Two struts prop the arms of a folding pull-up bar. In use a strut rises 21.5 degrees away from the wall; folded, it hangs down the wall. Distances run along it from its lower pivot.

- Pivot: a sleeve 15 mm outside, between cheeks 21 mm apart. A flat web lies 25 mm behind the pivot and must clear the strut's end at every angle.
- At 148 mm: a 22 mm tie tube enters from the inner side. An M8 screw from the outer side pulls it against the outer wall.
- At 275 mm: a rubber buffer with a 6 mm stem, on the edge that faces the wall when folded.
- At 292 mm: a level 16 mm pin, fixed in the strut. In use, a flat surface lies 27 mm above its axis.
- Each end gets a 2 mm thick plug head.
- Thrust 3.0 kN, margin included.
- 40,000 a year, left and right.

Flat oval tube, 40 × 20 × 1.5 mm in S235, gives flat sides for the cross holes and round edges toward the user. The 20 mm width runs freely between the cheeks. The weakest section, at the pin, keeps about 98 mm², so the thrust gives 3,000 / 98 = 31 MPa.

The tube starts 12 mm behind the pivot. With the plug its corner sweeps about 24 mm, inside the 25 mm allowed. It ends 16 mm past the pin, where its upper corner is 25 mm above the pin's axis, under the surface at 27 mm.

- The pivot hole is 15.5 mm, for the sleeve.
- The pin's hole is 16.25 mm, close enough for welding.
- At the tie tube, the inner wall has a 23 mm hole and the outer wall only 9 mm, so the screw clamps the tube on the outer wall.
- The buffer hole goes through both edges, so one strut serves left and right.

It is sawn, drilled in a jig, welded to its pin and powder coated.

CAD program (FreeCAD, mm):

```python
"""Strut. Along z from its pivot; the outer side is +x."""

import FreeCAD as App
import Part
from FreeCAD import Vector

M8_HOLE = 9
SLEEVE_HOLE = 15.5
OVAL_W, OVAL_H = 20, 40
OVAL_WALL = 1.5
STRUT_TAIL, STRUT_L = 12, 308  # behind and before the pivot
TIE_AT, PIN_AT = 148, 292  # from the pivot
PIN_D = 16
TIE_HOLE = 23
PIN_GAP = 0.25
PILOT_D = 6  # drill for the buffer's stem
WALL_BUFFER_AT = 275
STEM_HOLE = PILOT_D
STRUT_HOLES = [(0, SLEEVE_HOLE), (TIE_AT, M8_HOLE), (PIN_AT, PIN_D + PIN_GAP)]


def oval_bar(w, h, length):
    r = w / 2
    s = h / 2 - r
    edges = [
        Part.Arc(Vector(r, s, 0), Vector(0, h / 2, 0), Vector(-r, s, 0)).toShape(),
        Part.LineSegment(Vector(-r, s, 0), Vector(-r, -s, 0)).toShape(),
        Part.Arc(Vector(-r, -s, 0), Vector(0, -h / 2, 0), Vector(r, -s, 0)).toShape(),
        Part.LineSegment(Vector(r, -s, 0), Vector(r, s, 0)).toShape(),
    ]
    return Part.Face(Part.Wire(edges)).extrude(Vector(0, 0, length))


def oval_tube(length):
    outer = oval_bar(OVAL_W, OVAL_H, length)
    inner = oval_bar(OVAL_W - 2 * OVAL_WALL, OVAL_H - 2 * OVAL_WALL, length)
    return outer.cut(inner)


strut = oval_tube(STRUT_TAIL + STRUT_L).translated(Vector(0, 0, -STRUT_TAIL))
for along, d in STRUT_HOLES:
    strut = strut.cut(
        Part.makeCylinder(d / 2, 2 * OVAL_W, Vector(-OVAL_W, 0, along), Vector(1, 0, 0))
    )
strut = strut.cut(
    Part.makeCylinder(TIE_HOLE / 2, OVAL_W, Vector(0, 0, TIE_AT), Vector(-1, 0, 0))
)
strut = strut.cut(
    Part.makeCylinder(
        STEM_HOLE / 2, 2 * OVAL_H, Vector(0, -OVAL_H, WALL_BUFFER_AT), Vector(0, 1, 0)
    )
)

result = strut
Part.show(result)
```
